- The tail shaft of a slat conveyor slides to tension its chains, so the frame has slots that fingers could enter. This part closes them at every setting.
- Datum: the shaft's axis at its nominal place; + points to the rear. Travel −10 to +65 mm.
- Frame slots: a middle one 50 mm high from −35 to +90 mm. Four for bolts, 13.5 mm high, centred 52.5 mm above and below the axis, together spanning −69 to +124 mm.
- A flange bearing lies outside the frame: 137 mm square, M12 bolts on 105 mm square, 45 mm shaft.
- A fixed lug, 50 mm high and centred on the axis, stands on the frame from −136.5 to −121.5 mm.
- To the rear stands a wall, from +165.5 to +167 mm. A slot in it, 150 mm high and centred on the axis, is open to 3.5 mm out from the frame's face. Behind the wall a bumper bracket crosses this slot from 50 mm above the axis upward; the bumper's lever lands on the bracket at 79 mm.
- Hosed, corrosive surroundings. 120 a year.

A flat plate clamped under the bearing needs no fixings of its own and is always where the shaft is. I cut it by laser from 2 mm galvanised sheet: stiff enough not to be pushed in by hand, thin enough not to move the bearing out much.

Length follows from both ends of the travel. At −10 the plate must pass +124, and at +65 it must still cover −69. With 280 mm, centred on the shaft, it laps the bolt slots by nearly 6 mm in each case. At 140 mm high it laps them by nearly 11 mm above and below.

The fixed lug is in the way when the shaft sits forward, so the front edge has a notch 66 mm high and 35.5 mm deep. It stays 7 mm from the lug at −10. At +65 its bottom still laps the middle slot by 4.5 mm.

The shaft hole is 50 mm and the four bolt holes 13 mm. The plate is the same upside down, so it fits either side.

With the bumper bracket's foot at 50 mm above the axis, the shaft cannot reach +65. The plate passes the wall's slot, but at +27 its rear edge meets the bracket, whose foot hangs 20 mm below the plate's top edge. Cutting the plate's corners away would bare the bolt slots at −10. So the plate keeps them, and I ask the bracket's designer to cut its foot back by 24 mm, to 74 mm above the axis: 4 mm clear of the plate, and still nearly 5 mm below the place where the lever lands.

CAD program (build123d, mm):

```python
"""Slot cover. Slides with a tail bearing and keeps fingers out of the take-up slots; the notch passes the jack lug."""

import math
from itertools import product as grid
from build123d import *

floor_chain = (41.4, 9, 67.5, 17.8, 22.2, 17.3, 5.7)  # ISO 487 S55
ucf209 = (45, 105, 4, 16, 137, 18, 38, 104, 52)
head_y = 440
tail_y = head_y + floor_chain[0] * floor_chain[2]
take_up = (-10, 65)
jack_y = 3098
jack_t = 15
slot_cover = (280, 140)
cover_t = 2
X, Y, Z = Vector(1, 0, 0), Vector(0, 1, 0), Vector(0, 0, 1)
axes = {"x": X, "y": Y, "z": Z}
CUT = Mode.SUBTRACT


def work_plane(axis, at):
    return {"x": Plane.YZ.offset(at), "y": Plane.XZ.offset(-at), "z": Plane.XY.offset(at)}[axis]


def outline(plane, corners):
    """A closed sketch; a third number rounds that corner."""
    with BuildSketch(plane) as sketch:
        Polygon(*[c[:2] for c in corners], align=None)
        for radius in {c[2] for c in corners if len(c) > 2 and c[2]}:
            spots = [c[:2] for c in corners if c[2:] == (radius,)]
            fillet([v for v in sketch.vertices() if any(math.dist((v.X, v.Y), s) < 1e-4 for s in spots)], radius)
    return sketch.sketch


def rect(u0, u1, v0, v1, radius=0):
    return [(u0, v0, radius), (u1, v0, radius), (u1, v1, radius), (u0, v1, radius)]


def centred(width, height, radius=0):
    return rect(-width / 2, width / 2, -height / 2, height / 2, radius)


def pad(axis, a, b, corners, mode=Mode.ADD):
    extrude(outline(work_plane(axis, min(a, b)), corners), abs(b - a), dir=axes[axis], mode=mode)


def boss(axis, a, b, d, centres=((0, 0),), mode=Mode.ADD):
    with BuildSketch(work_plane(axis, min(a, b))) as sketch:
        with Locations(*centres):
            Circle(d / 2)
    extrude(sketch.sketch, abs(b - a), dir=axes[axis], mode=mode)


def holes(axis, a, b, d, centres=((0, 0),)):
    boss(axis, a, b, d, centres, CUT)


def bearing_bolts(unit):
    half = unit[1] / 2
    return list(grid((-half, half), (-half, half) if unit[2] == 4 else (0,)))


with BuildPart() as part:
    pad("z", 0, cover_t, centred(*slot_cover, 6))
    pad("z", 0, cover_t, rect(-slot_cover[0], jack_y + jack_t + 7 - tail_y - take_up[0], -33, 33, 5), CUT)
    holes("z", 0, cover_t, ucf209[0] + 5)
    holes("z", 0, cover_t, 13, bearing_bolts(ucf209))

result = part.part
```
